Needed: a removable top closure for a fuse tube, which is also the moving half of the upper contact.

Datum: the top face of the tube's fitting.
1. The fitting has an M22 x 1.5 male thread, 10 mm long, ending at the datum.
2. The fuse link's button, 19 mm across and 2.5 mm thick, lies on the datum and must be clamped.
3. A sprung copper seat presses down with about 59 N and carries 100 A. Its mouth is 18 mm wide before its edge is rounded, 13 mm above the datum. From there a 45 degree cone narrows to 11 mm, 3.5 mm higher. A rivet head 5 mm wide hangs 0.8 mm below the roof.
4. The part slides in under the seat sideways, and cams out again when pulled.
5. No gas may leave upward when the fuse blows.
6. Changed with a spanner, used outdoors; 30,000 a year.

Everything here is round except the grip, so the part is turned from free-cutting brass bar, and only a 24 mm hexagon, 6 mm high, is milled. Silver keeps the contact good.

The crown is 18 mm across with a 4 mm edge radius. It touches the cone in a ring 15.7 mm wide, about a third of the way up. This centres it, and the same radius lets it slide in and out. Its top stays 1.15 mm below the seat's roof, which clears the rivet head by 0.35 mm.

The bore is 12.5 mm deep: 10 mm for the fitting's thread and 2.5 mm for the button, so the floor clamps the button before the cap runs out of thread. A relief 3 mm long and 22.4 mm wide at the floor gives the threading tool room to stop. Nearly 13 mm of solid metal above the button closes the tube. The 28 mm body leaves a 3 mm wall round the thread.

The part in build123d (millimetres):

```python
"""Cap, crown up. Zero is its open rim, 10 mm below the brief's datum."""

from math import radians, sin
from build123d import *

INSERT_T = 8
INSERT_Z = 134
HOOD_T = 2
LEAF_DROP = 36
LEAF_T = 1.6
SEAT_D = 11
SEAT_DEPTH = 3.5
UPPER_FERRULE_Z = 33
UPPER_FERRULE_L = 39
NECK_L = 9
THREAD_D = 22
THREAD_L = 10
CAP_D, CAP_L, CAP_HEX, CAP_HEX_L, CAP_CHAMFER, CAP_ROUND = 28, 20, 24, 6, 1, 3
CROWN_D, CROWN_ROUND, RELIEF_D, RELIEF_L = 18, 4, 22.4, 3
BUTTON_H = 2.5
UPWARD, DOWNWARD = (Align.CENTER, Align.CENTER, Align.MIN), (Align.CENTER, Align.CENTER, Align.MAX)
HOOD_Z = INSERT_Z + INSERT_T / 2 + HOOD_T
LEAF_Z = HOOD_Z + LEAF_T / 2
SPRING_Z = LEAF_Z - LEAF_DROP + LEAF_T / 2
NECK_TOP = UPPER_FERRULE_L + NECK_L + THREAD_L
BUTTON_Z = UPPER_FERRULE_Z + NECK_TOP
CAP_Z, CAP_DEPTH = BUTTON_Z - THREAD_L, THREAD_L + BUTTON_H
CROWN_GAP = (CROWN_D - SEAT_D) / 2 - 2 * CROWN_ROUND * (1 - sin(radians(45)))  # the crown bears on the seat's 45 degree wall
CAP_H = SPRING_Z - LEAF_T + SEAT_DEPTH - CROWN_GAP - CAP_Z

with BuildPart() as cap:
    Cylinder(CAP_D / 2, CAP_L, align=UPWARD)
    chamfer(cap.edges().sort_by(Axis.Z)[0], CAP_CHAMFER)
    fillet(cap.edges().sort_by(Axis.Z)[-1], CAP_ROUND)
    with BuildSketch(Plane.XY.offset(CAP_L)):
        Circle(CAP_D)
        RegularPolygon(CAP_HEX / 2, 6, major_radius=False, mode=Mode.SUBTRACT)
    extrude(amount=-CAP_HEX_L, mode=Mode.SUBTRACT)
    Cylinder(CROWN_D / 2, CAP_H, align=UPWARD)
    fillet(cap.edges().sort_by(Axis.Z)[-1], CROWN_ROUND)
    Hole(THREAD_D / 2, CAP_DEPTH)
    with Locations((0, 0, CAP_DEPTH)):
        Cylinder(RELIEF_D / 2, RELIEF_L, align=DOWNWARD, mode=Mode.SUBTRACT)

result = cap.part
```
